This gear brings the motor's torque into the hollow waist reducer of a palletizing robot. The top of the reducer's input flange is the datum. On the flange, 190 mm across, stands a pilot of 139.93 mm diameter and 14 mm height, surrounded by six M8 threads on a 170 mm circle. A ball bearing, 110 x 140 x 16 mm, must be held at 14 to 30 mm height, to centre the gear on a fixed sleeve. The driving gear has 40 teeth of module 3 and 20° pressure angle, 192 mm away, and spans 0 to 30 mm. Torque is 140 N m rated and 350 N m at peak, at up to 660 rpm in grease, inside a room 308 mm across. Yearly quantity: 150.

The centre distance fixes the tooth count: 192 / 1.5 - 40 = 88 teeth, with a 264 mm pitch circle and 270 mm over the tips. Peak torque puts 350 / 0.132 = 2.65 kN on the teeth. Over a 30 mm face that is about 67 MPa at the root by the Lewis formula. Case-hardened 16MnCr5 is chosen for the flanks' wear.

Pilot and bearing share one straight bore of 139.965 mm. The lower 14 mm centres the gear on the reducer, and the upper 16 mm grips the bearing. One grinding cut makes both, so they are concentric with no step to control.

The gear is a flat ring. Six 9 mm holes on the 170 mm circle let M8 screws clamp it, with 10.5 mm of metal between hole and bore. It is turned, hobbed, hardened and then ground in the bore.

The part in FreeCAD (millimetres):

```python
"""Waist centre gear."""

import math
import FreeCAD as App
import Part
from FreeCAD import Vector


def polar(radius, angle):
    return radius * math.cos(math.radians(angle)), radius * math.sin(math.radians(angle))


def bolt_circle(diameter, count, start=0.0):
    return [polar(diameter / 2, start + 360 * k / count) for k in range(count)]


TIGHT = 0.035
WAIST_MODULE, WAIST_TEETH = 3, 88
WAIST_FACE = 30
BEARING = (110, 140, 16)  # 61822
BOLTS = bolt_circle(170, 6)
CLEAR = 9  # M8
CHAMFER = 0.5
BACKLASH, PRESSURE_ANGLE = 0.15, 20


def tips(module, teeth):
    return module * (teeth + 2)


def ball_seat(bearing):
    """N6, which leaves a ball bearing its play."""
    return bearing[1] - TIGHT


def toothed(module, teeth, z):
    """The face of an involute gear, with a tooth on +x; it stands a little over the tips, which the blank sets."""
    alpha, pitch = math.radians(PRESSURE_ANGLE), module * teeth / 2
    base, root, tip = pitch * math.cos(alpha), pitch - 1.25 * module, pitch + 1.1 * module
    low = max(base, root + 0.3 * module)

    def half(r):
        angle = math.acos(base / r)
        return math.degrees((math.pi * module / 2 - BACKLASH) / (2 * pitch) + math.tan(alpha) - alpha - math.tan(angle) + angle)

    def flank(points):
        curve = Part.BSplineCurve()
        curve.interpolate(points)
        return curve.toShape()

    radii = [low + (tip - low) * k / 4 for k in range(5)]
    foot = half(low) + math.degrees(0.15 * module / root)
    edges = []
    for k in range(teeth):
        def at(r, angle):
            return Vector(*polar(r, 360 * k / teeth + angle), z)

        edges += [
            Part.LineSegment(at(root, -foot), at(low, -half(low))).toShape(),
            flank([at(r, -half(r)) for r in radii]),
            Part.LineSegment(at(tip, -half(tip)), at(tip, half(tip))).toShape(),
            flank([at(r, half(r)) for r in reversed(radii)]),
            Part.LineSegment(at(low, half(low)), at(root, foot)).toShape(),
            Part.Arc(at(root, foot), at(root, 180 / teeth), at(root, 360 / teeth - foot)).toShape(),
        ]
    return Part.Face(Part.Wire(edges))


def turned_blank(outside, bore, face, chamfer):
    """A ring about z, with every edge chamfered."""
    ro, ri, c = outside / 2, bore / 2, chamfer
    corners = [
        (ri + c, 0), (ro - c, 0), (ro, c), (ro, face - c),
        (ro - c, face), (ri + c, face), (ri, face - c), (ri, c),
    ]
    points = [Vector(r, 0, z) for r, z in corners]
    profile = Part.Face(Part.makePolygon(points + points[:1]))
    return profile.revolve(Vector(0, 0, 0), Vector(0, 0, 1), 360)


blank = turned_blank(tips(WAIST_MODULE, WAIST_TEETH), ball_seat(BEARING), WAIST_FACE, CHAMFER)
# The seam of the blank lies in a tooth gap, so that no tip is split
blank.rotate(Vector(0, 0, 0), Vector(0, 0, 1), 180 / WAIST_TEETH)
blank = blank.cut([Part.makeCylinder(CLEAR / 2, WAIST_FACE + 2, Vector(x, y, -1)) for x, y in BOLTS])

teeth = toothed(WAIST_MODULE, WAIST_TEETH, -1).extrude(Vector(0, 0, WAIST_FACE + 2))

result = teeth.common(blank)
Part.show(result)
```
